A light meter's dial sits above its cover, and the gearwheel that drives it sits below. This part joins them and turns in the cover.

Heights are from the cover's outer face, on the dial's axis:

- Cover: 0.6 mm thick, hole 8.0 mm.
- Below: a fixed 1.85 mm pin, its tip at −2.7, on a post whose face is at −4.55.
- Gearwheel: 1 mm thick, bore 4.44 mm, upper face at −0.9. It must not slip.
- Dial disc: 0.6 mm thick, underside at +0.15. Its hole is 3.5 mm round with flats 2.93 mm apart. It must turn 4° each way for setting, and then be clamped.
- Clamping screw: M2, with a 4 mm shoulder that presses on the disc; its thread reaches down to −2.15.

The wheel and disc must run true to each other. 10,000 are needed a year.

Three fits on one axis call for turning. I choose free-cutting C360 brass, which turns and taps cleanly. The disc's boss, the journal and the wheel seat are cut in one chucking, so they are concentric.

The journal is 7.8 mm, 0.1 mm clear all round in the cover. It ends at +0.15, which holds the disc off the cover. Its lower shoulder at −0.9 locates the wheel. The 4.5 mm seat below is knurled and pressed into the 4.44 mm bore, so the wheel cannot slip.

Above the journal a 3.4 mm boss has flats 2.8 mm apart. In the disc's 2.93 mm opening they allow the 4° each way. The boss ends 0.1 mm below the disc's upper face, so the screw's shoulder clamps the disc and not the boss.

The top is tapped M2 down to −2. The plain 2 mm bore below turns on the fixed pin.

The model, in CadQuery:

```python
"""Dial hub."""

import cadquery as cq

TIME_Z = 0.15
TIME_T = 0.6
APERTURE_Z = TIME_Z + TIME_T
HUB_TOP = APERTURE_Z - 0.1
HUB_D = 3.4
HUB_FLATS = 2.8
HUB_JOURNAL = 7.8
HUB_SEAT = 4.5
HUB_FOOT = -4.5
WHEEL_Z = -0.9


def level(z):
    return cq.Workplane("XY", origin=(0, 0, z))


def two_flats(d, across, z0, z1):
    flats = level(z0).rect(2 * d, across).extrude(z1 - z0)
    return level(z0).circle(d / 2).extrude(z1 - z0).intersect(flats)


def turned(*points):
    """Revolves a profile of (radius, z) about the z axis."""
    return cq.Workplane("XZ").polyline(points).close().revolve(360, (0, 0), (0, 1))


seat, journal = HUB_SEAT / 2, HUB_JOURNAL / 2
hub = (
    turned((0, HUB_FOOT), (seat - 0.3, HUB_FOOT), (seat, HUB_FOOT + 0.3), (seat, WHEEL_Z), (journal, WHEEL_Z), (journal, TIME_Z), (0, TIME_Z))  # the seat's knurl is drawn plain
    .union(two_flats(HUB_D, HUB_FLATS, TIME_Z, HUB_TOP))
    .faces(">Z")
    .workplane(origin=(0, 0, 0))
    .hole(2)
)

result = hub
```
